- Lower half of a weatherproof housing for a robot's inertial unit and compass.
- The unit is 82 × 30 × 28 mm, with two M3 threads in its base, 70 mm apart. It must sit flat and must not shift.
- Datum: the centre of the housing's underside.
- Two brackets hold the housing between faces 170 mm apart, each with two M3 screws 10 mm up and 18 mm apart.
- An upper half, 170 × 40 mm and 18 mm high, with a 15.5 mm deep hollow, closes it. Its four M3 screws stand on a 161 × 30 mm rectangle.
- Three 4 mm cables leave through the front, 7 mm up, at −66, −24 and +56 mm along the length. Their grommets suit a 6.5 mm hole in a 2.5 mm wall.
- No magnetic metal.
- 20 a year, outdoors.

Twenty a year rules out a casting, and the unit needs a flat, stiff floor. So the tray is milled from a block of 6061-T6, which doesn't disturb the compass, and anodised.

The ends and the long walls have different work. The ends take the bracket screws and the upper half's threads, so they are 9 mm thick. The long walls and the floor are 2.5 mm, which is also what the grommets need. That leaves a pocket of 152 × 35 mm with 5.5 mm corners for a stout cutter.

At 26 mm high, the tray has 23.5 mm inside. The 28 mm unit stands up into the upper half, so both pockets stay shallow. The lid's threads go 9 mm deep from the top and end above the bracket's, which lie 10 mm up. Two clearance holes in the floor let screws hold the unit from below.

Screwed together dry, the housing would let rain in. The halves meet metal on metal, on long walls that the chamfer narrows to 1.5 mm at the rim, and the holes for the unit's and the brackets' screws run through into the pocket. So it is sealed at assembly with neutral-cure silicone, which gives off no acid to corrode the unit's contacts: an unbroken 2 mm bead round the rim, inside the lid's four screws, and more under the heads of the unit's screws and round each grommet and its cable. The brackets' screws go in with thread locker all round their threads, which seals them too; silicone there would keep it from gripping. Whoever opens the housing cuts the bead, and lays a new one to close it.

The part in CadQuery (millimetres):

```python
"""Module tray. At assembly silicone seals its rim, grommets and floor screws, and thread locker the brackets' screws."""

import cadquery as cq

PITCH = {2.5: 0.45, 3: 0.5, 4: 0.7, 6: 1}
CLEARANCE = {2.5: 2.9, 3: 3.4, 4: 4.5, 6: 6.6}
DECK_Z = 176
MODULE_W = 170
MODULE_D = 40
MODULE_Z = 187
MODULE_TRAY_H = 26
MODULE_WALL, MODULE_END, MODULE_EDGE, MODULE_LID_SCREWS = 2.5, 9, 1, (161, 30)
MODULE_LEADS, MODULE_LEAD_Z, MODULE_LEAD_D, MODULE_LID_THREAD = (-66, -24, 56), 7, 6.5, 9
BRACKET_SCREWS = 18
BRACKET_SCREW_Z = 21
INERTIAL_SCREWS = 70


def pair(spacing):
    return [(i * spacing / 2, 0) for i in (-1, 1)]


def tapped(places, size, depth):
    """Tapped holes; a blind one has its pilot three pitches deeper."""
    body = places.hole(size, depth)
    return body.add(places.vals()).newObject(places.vals()).hole(size - PITCH[size], depth + 3 * PITCH[size]) if False else (
        body.rarray(*MODULE_LID_SCREWS, 2, 2).hole(size - PITCH[size], depth + 3 * PITCH[size])
    )


def module_half(height):
    pocket = (
        cq.Workplane("XY", origin=(0, 0, MODULE_WALL))
        .box(MODULE_W - 2 * MODULE_END, MODULE_D - 2 * MODULE_WALL, height, centered=(True, True, False))
        .edges("|Z")
        .fillet(5.5)
    )
    return (
        cq.Workplane("XY")
        .box(MODULE_W, MODULE_D, height, centered=(True, True, False))
        .edges("|Z")
        .fillet(3)
        .faces("<Z or >Z")
        .edges()
        .chamfer(MODULE_EDGE)
        .cut(pocket)
    )


half = module_half(MODULE_TRAY_H)
top = cq.Workplane("XY", origin=(0, 0, MODULE_TRAY_H))
side = cq.Workplane("YZ", origin=(MODULE_W / 2, 0, DECK_Z + BRACKET_SCREW_Z - MODULE_Z))
front = cq.Workplane("XZ", origin=(0, -MODULE_D / 2, MODULE_LEAD_Z))

tray = tapped(half.copyWorkplane(top).rarray(*MODULE_LID_SCREWS, 2, 2), 3, MODULE_LID_THREAD)
tray = tray.copyWorkplane(side).pushPoints(pair(BRACKET_SCREWS)).hole(3)  # M3
tray = tray.copyWorkplane(top).pushPoints(pair(INERTIAL_SCREWS)).hole(CLEARANCE[3])
tray = (
    tray.copyWorkplane(front)
    .pushPoints([(x, 0) for x in MODULE_LEADS])
    .hole(MODULE_LEAD_D, MODULE_WALL + 1)
)

result = tray
```
